Needed: the fixed half of a small camera's tilt hinge, one at each side, 10,000 a year.

- It stands on a flat plastic deck. The pivot axis is level, 5.1 mm above the deck.
- The deck has a 3.2 mm hole for an M3 screw from below, 7 mm outboard of the bracket's inner face and in line with the pivot. The deck ends 3.1 mm in front of the pivot.
- The pivot is a brass journal, 3.9 mm across and 1.5 mm long between two shoulders, which turns ±45° in this part. The two brackets may stand slightly askew.
- A screw head 5.6 mm across swings past in the same plane, on a radius of 7.3 mm about the pivot, up to 45° either side of upright.
- Load at the pivot: 31 N, fore and aft.
- Dry indoor use.

An angle with one hole in each leg does this job, and at 10,000 a year stamping from DC01 strip suits it, with zinc plating for indoor use.

The strip is 1.25 mm thick. That leaves 0.25 mm of end play on the 1.5 mm journal and gives the M3 thread in the foot two and a half turns, so no nut is needed. The pivot hole is reamed to 4 mm after the bend, which would otherwise shift it. Its 0.1 mm of clearance allows for the skew.

At 6 mm wide the bracket just fits the deck's edge. The upright sees 31 × 5.1 / 7.5 = 21 MPa.

Its top corners are chamfered 1.2 mm, so the swinging screw head passes with 1.1 mm; square corners would leave 0.3 mm.

With one screw, only clamping stops the bracket from turning on the deck. That needs a test.

The model, in FreeCAD:

```python
"""Pivot bracket."""

import math

import FreeCAD as App
import Part
from FreeCAD import Vector

M3 = 3
BRACKET_T, BRACKET_W, BRACKET_R = 1.25, 6, 1
LONG_LEG, LONG_HOLE, SHORT_LEG, SHORT_HOLE = 9.6, 7, 8, 5.1
SHORT_CHAMFER = 1.2  # on the short leg's top corners, which a screw head on the moving half swings past
PIVOT_HOLE = 4
short_hole_d = PIVOT_HOLE


def point(x, z):
    return Vector(x, -BRACKET_W / 2, z)


# Both bend radii share one centre, at (bend, bend)
bend = BRACKET_T + BRACKET_R
outer_mid = bend - (BRACKET_R + BRACKET_T) * math.sqrt(0.5)
inner_mid = bend - BRACKET_R * math.sqrt(0.5)

section = Part.Wire([
    Part.LineSegment(point(bend, 0), point(LONG_LEG, 0)).toShape(),
    Part.LineSegment(point(LONG_LEG, 0), point(LONG_LEG, BRACKET_T)).toShape(),
    Part.LineSegment(point(LONG_LEG, BRACKET_T), point(bend, BRACKET_T)).toShape(),
    Part.Arc(point(bend, BRACKET_T), point(inner_mid, inner_mid), point(BRACKET_T, bend)).toShape(),
    Part.LineSegment(point(BRACKET_T, bend), point(BRACKET_T, SHORT_LEG)).toShape(),
    Part.LineSegment(point(BRACKET_T, SHORT_LEG), point(0, SHORT_LEG)).toShape(),
    Part.LineSegment(point(0, SHORT_LEG), point(0, bend)).toShape(),
    Part.Arc(point(0, bend), point(outer_mid, outer_mid), point(bend, 0)).toShape(),
])
angle = Part.Face(section).extrude(Vector(0, BRACKET_W, 0))

top_corners = [
    e for e in angle.Edges
    if abs(e.CenterOfMass.z - SHORT_LEG) < 1e-4
    and abs(abs(e.CenterOfMass.y) - BRACKET_W / 2) < 1e-4
]
angle = angle.makeChamfer(SHORT_CHAMFER, top_corners)

long_hole = Part.makeCylinder(M3 / 2, BRACKET_T + 2, Vector(LONG_HOLE, 0, -1))
short_hole = Part.makeCylinder(short_hole_d / 2, BRACKET_T + 2, Vector(-1, 0, SHORT_HOLE), Vector(1, 0, 0))
angle = angle.cut(long_hole).cut(short_hole)

result = angle
Part.show(result)
```
